I need the members that tie a leg's two drive housings together, one across their tops and one across their undersides. That makes 32 a year, and one design must serve both places.

The housings' axes are 195 mm apart; take the point midway as datum. Around each axis the housing's lid and band need a clear circle of 128 mm. Each housing has a pad 90 mm wide toward the other, ending 24.5 mm from the datum. It carries two M5 threads, 32.5 mm out and 35 mm to each side, and two fixed 5 mm dowels, 30.5 mm out and 24 mm to each side, 3 mm proud with 0.5 mm chamfers at their tips.

The members keep the two axes parallel. At worst, with the leg across the travel, one end takes 4.2 kN crosswise and 160 Nm in the member's plane. Outdoors, with sand and rain.

Position and load both go through the dowels, so the plate is made around four good holes. It is 3 mm 6061-T6, laser-cut, with the dowel holes reamed to 5.04 mm afterwards, since a laser edge is too rough to locate two axes. Symmetry about both centre lines lets it fit top and bottom.

The outline is 87 × 90 mm, as wide as the pads, and hollowed at each end to a 64.5 mm radius, 0.5 mm clear of the housings' circles. At the waist 66 mm remain.

At one end the two dowels are 48 mm apart: 160 Nm gives 3.3 kN along the plate, and half of 4.2 kN acts across it. Together that is 3.9 kN, or 3,900 / (5 × 2.5) = 312 MPa on the hole's edge below the dowel's chamfer. Local bearing strength is about 1.6 times the yield of 240 MPa, so it holds, but this is the plate's tightest place. Four M5 screws in 5.5 mm holes clamp it, and their friction takes a share.

The model, in CadQuery:

```python
"""Link deck. Top and bottom of the link, hollowed round the two cans. Its dowels carry the leg's bending and set the two axes parallel."""

import cadquery as cq

LINK = 195  # swing axis to steering axis
PLAY = 0.04  # added to a dowel's diameter for its hole
CLEAR = {3: 3.4, 4: 4.5, 5: 5.5, 6: 6.6, 8: 9}
BAND_R = 64
PAD_HALF = 45
LINK_T = 3
SIDE_START = 52
DECK_SCREW = (65, 35)
DECK_DOWEL = (67, 24)


plate = (
    cq.Workplane("XY")
    .box(LINK - 2 * SIDE_START - 4, 2 * PAD_HALF, LINK_T, centered=(True, True, False))
    .edges("|Z")
    .fillet(2)
    .faces(">Z")
    .workplane(origin=(0, 0, LINK_T))
    .pushPoints([(-LINK / 2, 0), (LINK / 2, 0)])
    .circle(BAND_R + 0.5)
    .cutThruAll()
    .faces(">Z")
    .workplane(origin=(0, 0, LINK_T))
    .rarray(LINK - 2 * DECK_SCREW[0], 2 * DECK_SCREW[1], 2, 2)
    .hole(CLEAR[5])
    .faces(">Z")
    .workplane(origin=(0, 0, LINK_T))
    .rarray(LINK - 2 * DECK_DOWEL[0], 2 * DECK_DOWEL[1], 2, 2)
    .hole(5 + PLAY)
)

result = plate
```
